A small camera head under a drone's nose is tilted by fingertip and must stay where it is put, with about 8 mN·m of friction. Please design the upper half of the fork that carries it. The lower half is a separate piece and meets yours at z 0.

The tilt axis is the x axis, and y points rearward. The head has a 5 mm trunnion on each side, with a 7 mm shoulder ending at x ±12.2. The trunnions end at x ±15.7, but on +x a half-round finger of the same diameter runs on to x 17.9, for a stop in the lower half. Each trunnion carries an O-ring, 5 x 1 mm, at x ±14. Behind the axis the turning head sweeps 9.6 mm.

The body's front wall lies from y 15 to 15.9 and has a notch 10.1 mm wide; a tongue closes it above z 4.05. The lower half has 1.6 mm holes at (±15.3, 7.6) and (±7.2, 19.6), open from below, for 1.4 mm tapping screws that reach up to z 3.9 and z 4.8. A 0.9 mm camera cable leaves the trunnion at -x and must reach the body unseen.

200,000 a year.

Splitting the fork on the tilt axis lets the head be laid in, and lets both half-bearings be moulded without side cores. The block round each half-bearing widens toward its root, by 0.6° on its rear and outer faces; leaning the other way, it would hold the core by about 0.05 mm. Each fork screw's boss alone would stand 0.1 mm off the inner wall, too thin a gap for the mould's steel, so a web 3 mm wide joins it to that wall.

The material is ABS with 1 mm walls. Left solid, the half-bearings and the stem would be about 3 mm thick, and would sink. The barrel's outside is therefore let in to 4.3 mm from the axis over each O-ring, from x 12.3 to 14.6 and back to y 3.3, and the channel in the stem is 8 mm wide and 3 mm deep. This leaves 1 mm, over the ring's groove and round the channel. The fork screws' bosses and the roots of the rear lips still thicken the walls beside them to between 2.2 and 2.5 mm, where a slight sink may show. The lower half's designer is asked to draw its half-bearings, bosses and stem to the same sizes, so that the barrels meet without a step.

Each half-bearing is bored 5.15 mm for the trunnion. The O-ring measures 7 mm outside, and its groove is 6.6 mm, so closing the fork squeezes the cord by 0.2 mm, a fifth. In rubber of 70 Shore A that squeeze presses each ring on its trunnion with about 12 N. Dry, with a friction coefficient of 0.5 or more, two rings at a radius of 2.5 mm would give 2 x 12 x 0.5 x 2.5 = 30 mN·m or more, far above the 8 wanted. The rings must therefore go in with silicone grease: at a coefficient of about 0.13 they give 8 mN·m. The grease is still to be proved on the first parts.

The two barrels run back into arms, joined by a hollow bar that starts at y 11, 1.4 mm behind the head's sweep. The cable lies in this hollow and leaves through the channel in the stem. The stem fills the notch, and a flange 16 mm wide sits behind the wall, so a pull on the camera is taken by the wall.

Four 1.1 mm pilots take tapping screws from below: two close the fork and two reach up from the body. Small lips at the rear corners reach 1 mm into the lower half and line the halves up.

The part in build123d (millimetres):

```python
"""Cradle cap."""

import math
from build123d import *

WALL = 0.9  # blocks and bosses inside reach to half of this from the outside
BELLY_WALL = 0.92
CAMERA_WALL = 1
DRAFT = 1
RIB_DRAFT = 0.6
TOUCH = 0.02  # at the lower half's stop
SMALL_PILOT = 1.1
SMALL_CLEAR = 1.6
RIB = 1.1  # at the root of lips and ribs
TILT_Y = -60
FORK_X, BARREL_R, FORK_BACK, BAR_FRONT = (12.3, 20.4), 6.1, 14.8, 11
PIVOT_TUBE = 5
PIVOT_END = 15.7
FINGER_END = 17.9
ORING_X = 14
ORING_SEAT = 6.6
FORK_SCREW, FORK_LIP = (15.3, 7.6), (12, 13.6)
STEM_W, STEM_H, FLANGE_W = 10, 8, 16  # the cradle's stem in the body's front wall
MOUNT_SCREW, MOUNT_EAR, MOUNT_H = (7.2, 19.6), 3.8, 5.4  # two screws clamp both halves of the cradle on the body
BELLY_FRONT = -45


def tan(degrees):
    return math.tan(math.radians(degrees))


def outline(corners):
    """A closed wire through corners (x, y) or (x, y, radius)."""
    spots = [Vector(c[0], c[1]) for c in corners]
    ends, edges = [], []
    for k, corner in enumerate(corners):
        at, radius = spots[k], corner[2] if len(corner) > 2 else 0
        back, on = (spots[k - 1] - at).normalized(), (spots[(k + 1) % len(spots)] - at).normalized()
        half = math.acos(max(-1, min(1, back.dot(on)))) / 2
        reach = radius / math.tan(half)
        ends.append((at + back * reach, at + (back + on).normalized() * (radius / math.sin(half) - radius) if radius else None,
                     at + on * reach))
    for k, (start, middle, end) in enumerate(ends):
        if (start - ends[k - 1][2]).length > 1e-6:
            edges.append(Edge.make_line(ends[k - 1][2], start))
        if middle is not None:
            edges.append(Edge.make_three_point_arc(start, middle, end))
    return Wire(edges)


def rect(x0, x1, y0, y1, radius=0):
    return [(x0, y0, radius), (x1, y0, radius), (x1, y1, radius), (x0, y1, radius)]


def prism(shape, z0, z1, draft=DRAFT, inset=0):
    """An outline, true at z0 and moved in by inset, drawn to z1; it narrows on the way by its draft."""
    wire = shape if isinstance(shape, Wire) else outline(shape)
    if inset:
        wire = wire.offset_2d(-inset, kind=Kind.INTERSECTION)
    way = Vector(0, 0, z1 - z0)
    solid = Solid.extrude(Face(wire).translate((0, 0, z0)), way)
    if draft:
        sides = [f for f in solid.faces() if abs(f.normal_at().Z) < 0.5]
        solid = solid.draft(sides, Plane((0, 0, z0), z_dir=way.normalized()), draft)
    return solid


def peg(x, y, z0, z1, d, draft=DRAFT, tip=None):
    """A round boss or hole of diameter d at z0, drawn to z1."""
    tip = d - 2 * abs(z1 - z0) * tan(draft) if tip is None else tip
    at = Plane((x, y, z0), z_dir=(0, 0, z1 - z0))
    return Solid.make_cylinder(d / 2, abs(z1 - z0), at) if tip == d else Solid.make_cone(d / 2, tip / 2, abs(z1 - z0), at)


def rod(y, z, x0, x1, d):
    return Plane.YZ * peg(y, z, x0, x1, d, 0)


def pair(*solids):
    """Features of the left side with their images on the right."""
    return [*solids, *(s.mirror(Plane.YZ) for s in solids)]


def fork(wall=0):
    """The upper half of the cradle: two barrels, their arms and the bar between; or what lies a wall inside it."""
    x0, x1, top = FORK_X[0] + wall, FORK_X[1] - wall, BARREL_R - wall
    section = Face(Plane.XZ * outline([(x0, 0), (x1, 0), (x1 - top * tan(4), top, 2 - wall), (x0 + top * tan(2), top, 1.1 - wall)]))
    arm = Solid.revolve(section, 90, Axis.X) + Solid.extrude(section, (0, FORK_BACK, 0))
    arm &= prism(rect(0, 30, -20, FORK_BACK - wall), 0, 10, 2)
    return prism(rect(-x0 - 1, x0 + 1, BAR_FRONT + wall, FORK_BACK - wall), 0, top - 1.2, 2).fuse(*pair(arm)).clean()


def cable_way():
    """The channel in the stem; it leaves a wall at its sides and over it."""
    half = STEM_W / 2 - CAMERA_WALL
    return prism(rect(-half, half, FORK_BACK - 1.5, FORK_BACK + 4), 0, STEM_H / 2 - CAMERA_WALL, 3)


side = 1

flange, ear = BELLY_FRONT - TILT_Y + BELLY_WALL + 0.2, MOUNT_H if side > 0 else STEM_H / 2
with BuildPart() as cradle:
    add([fork(), prism(rect(-STEM_W / 2, STEM_W / 2, FORK_BACK - 0.5, flange + 0.5), 0, STEM_H / 2),
         prism(rect(-FLANGE_W / 2, FLANGE_W / 2, flange, flange + 1.25), 0, STEM_H / 2)])
    add(pair(peg(*MOUNT_SCREW, 0, ear, MOUNT_EAR, RIB_DRAFT),
             prism(rect(FLANGE_W / 2 - 1.8, FLANGE_W / 2 - 0.2, flange + 0.5, MOUNT_SCREW[1]), 0, STEM_H / 2)))
    add([fork(CAMERA_WALL), cable_way(), *pair(peg(*MOUNT_SCREW, 0, ear, SMALL_PILOT if side > 0 else SMALL_CLEAR, 0))],
        mode=Mode.SUBTRACT)
    # O-ring seats, screw bosses and lips; only the lower half (side -1) has the stop
    add(pair(prism(rect(FORK_X[0] + WALL / 2, ORING_X + 1.65, -9, ORING_SEAT / 2 + 1), 0, BARREL_R, -RIB_DRAFT) & fork(WALL / 2),
             peg(*FORK_SCREW, 0, BARREL_R, SMALL_CLEAR + 2 * RIB, -RIB_DRAFT) & fork(WALL / 2),
             # A web joins each boss to the inner wall
             prism(rect(FORK_X[0], FORK_SCREW[0], FORK_SCREW[1] - 1.5, FORK_SCREW[1] + 1.5), 0, BARREL_R, -RIB_DRAFT) & fork(WALL / 2)))
    add(pair(rod(0, 0, FORK_X[0] - 1, ORING_X + 2, PIVOT_TUBE + 0.15), rod(0, 0, ORING_X - 0.6, ORING_X + 0.6, ORING_SEAT)),
        mode=Mode.SUBTRACT)
    # The barrel's outside is let in over each O-ring, to a wall's distance from its groove
    add(pair(prism(rect(FORK_X[0] - 1, ORING_X + 0.6, -9, ORING_SEAT / 2), 0, BARREL_R + 1, -RIB_DRAFT)
             - rod(0, 0, FORK_X[0] - 2, ORING_X + 2, ORING_SEAT + 2 * CAMERA_WALL)), mode=Mode.SUBTRACT)
    if side > 0:
        add(pair(prism(rect(FORK_X[1] - 2 * RIB, FORK_X[1] - WALL / 2, FORK_LIP[0], FORK_BACK), 0, BARREL_R, -RIB_DRAFT)
                 & fork(WALL / 2), prism(rect(FORK_X[1] - 2 * RIB, FORK_X[1] - RIB, *FORK_LIP), 0, -1, 5)))
        add(pair(peg(*FORK_SCREW, 0, BARREL_R - 1.1, SMALL_PILOT, 0)), mode=Mode.SUBTRACT)
    else:
        add(prism(rect(PIVOT_END + 0.4, FINGER_END, -9, -TOUCH - 0.04), TOUCH, BARREL_R, -0.5) & fork(WALL / 2))
        add(pair(peg(*FORK_SCREW, 0, BARREL_R, SMALL_CLEAR, 0)), mode=Mode.SUBTRACT)
        mirror(about=Plane.XY, mode=Mode.REPLACE)

result = cradle.part
```
